- Holds the front end of a clamp cylinder under a base plate, and carries a light guard below. A bracket supports the cylinder's far end.
- Datum: cylinder axis at its mounting face; y to the rear, where the cylinder lies; z up.
- Cylinder: ISO 15552, bore 63. Four M8 threads on a 56.5 mm square; 45 mm collar projecting 27 mm forward, with the rod through it.
- Base: underside at z = 50, M8 threads at x = ±25, y = -34, and 5 mm dowel holes, 9 deep, at x = ±10, y = -24.
- Guard: flat on z = -40, held by M4 screws from below at x = ±9, y = -31, reaching 7.7 mm in.
- Force along the axis: 1,680 N forward, 1,870 N to the rear.
- Must pass through a notch 152 wide whose floor is at z = -48.
- All screws are tightened with plain hex keys. 60 a year.

An angle does the job: a 12 mm upright against the cylinder and a 12 mm flange against the base, both 76 mm wide. Milled from solid 6061-T6, it needs no weld and keeps the two faces square. It is tumbled and anodised.

The upright is bored 45 mm for the collar, so the axis doesn't depend on screw clearance. Two pressed dowels place the flange.

The rearward force bends the upright most where it meets the flange, 38 mm above the axis: 1,870 x 38 / 1,824 mm³ = 39 MPa, before the notch effect of the square corner. Pulled forward, the foot tips on its front edge, only 10 mm from the base screws. That puts 4.2 kN in each M8 if the far bracket gives no help.

The guard hangs on a sole only 32 mm wide. This leaves a straight way up for the key to both base screws, whose heads begin 18.5 mm from the middle.

CAD program (FreeCAD, mm):

```python
"""Cylinder foot."""

import FreeCAD as App
import Part
from FreeCAD import Vector

UP = Vector(0, 0, 1)
DOWN = Vector(0, 0, -1)
FRONT = Vector(0, -1, 0)
REAR = Vector(0, 1, 0)
SIDES = (-1, 1)
CLEARANCE = {4: 4.5, 5: 5.5, 6: 6.6, 8: 9, 10: 11}
LEAD_IN = 0.5
DOWEL_D = 5
DOWEL_L = 16
REAM_STOCK = 0.2
REAM_RUN_OUT = 1
DOWEL_TIGHT, DOWEL_SLIP = 4.98, 5.03  # reamers: an m6 dowel is pressed into the first hole, and has 0.02 to 0.04 of play in the second
BASE_T = 20
CLAMP_TG = 56.5
CLAMP_COLLAR = 45
CLAMP_Z = -70
CLAMP_SCREWS = [(a * CLAMP_TG / 2, b * CLAMP_TG / 2) for a in SIDES for b in SIDES]
FOOT_W, FOOT_T, FOOT_L, FOOT_TOP, FOOT_BOTTOM = 76, 12, 44, -BASE_T - CLAMP_Z, -40
FOOT_BASE_SCREWS = [(s * 25, -34, FOOT_TOP - FOOT_T) for s in SIDES]
FOOT_DOWELS = [(s * 10, -24, FOOT_TOP) for s in SIDES]
FOOT_CYLINDER_SCREWS = [(x, -FOOT_T, z) for x, z in CLAMP_SCREWS]
SOLE_W, SOLE_T = 32, 10  # carries the guard, and leaves a key's way to the foot's screws
FOOT_GUARD_HOLES = [(s * 9, -31, FOOT_BOTTOM) for s in SIDES]


def drilled(shape, points, normal, d, depth):
    return shape.cut([Part.makeCylinder(d / 2, depth, Vector(*p), -normal) for p in points])


def lead_in(shape, points, normal, d, size=LEAD_IN):
    return shape.cut([Part.makeCone(d / 2 + size, d / 2, size, Vector(*p), -normal) for p in points])


def dowel_holes(shape, points, normal, depth, d=DOWEL_SLIP, run_out=REAM_RUN_OUT):
    """Reamed; a machine reamer leaves the drill's last millimetre."""
    shape = drilled(shape, points, normal, d, depth)
    shape = drilled(shape, points, normal, DOWEL_D - REAM_STOCK, depth + run_out)
    return lead_in(shape, points, normal, d)


def make_cylinder_foot():
    profile = [(0, FOOT_BOTTOM), (0, FOOT_TOP), (-FOOT_L, FOOT_TOP), (-FOOT_L, FOOT_TOP - FOOT_T), (-FOOT_T, FOOT_TOP - FOOT_T), (-FOOT_T, FOOT_BOTTOM)]
    points = [Vector(-FOOT_W / 2, y, z) for y, z in profile]
    foot = Part.Face(Part.makePolygon(points + points[:1])).extrude(Vector(FOOT_W, 0, 0))
    sole = Part.makeBox(SOLE_W, FOOT_L, SOLE_T, Vector(-SOLE_W / 2, -FOOT_L, FOOT_BOTTOM))
    foot = foot.fuse(sole).removeSplitter()
    foot = drilled(foot, [(0, 0, 0)], REAR, CLAMP_COLLAR, FOOT_T)  # H11, for the ISO 15552 centring collar
    foot = lead_in(foot, [(0, 0, 0)], REAR, CLAMP_COLLAR)
    foot = drilled(foot, FOOT_CYLINDER_SCREWS, FRONT, CLEARANCE[8], FOOT_T)
    foot = drilled(foot, FOOT_BASE_SCREWS, DOWN, CLEARANCE[8], FOOT_T)
    foot = drilled(foot, FOOT_GUARD_HOLES, DOWN, 4, SOLE_T)
    return dowel_holes(foot, FOOT_DOWELS, UP, DOWEL_L / 2, DOWEL_TIGHT)


result = make_cylinder_foot()
Part.show(result)
```
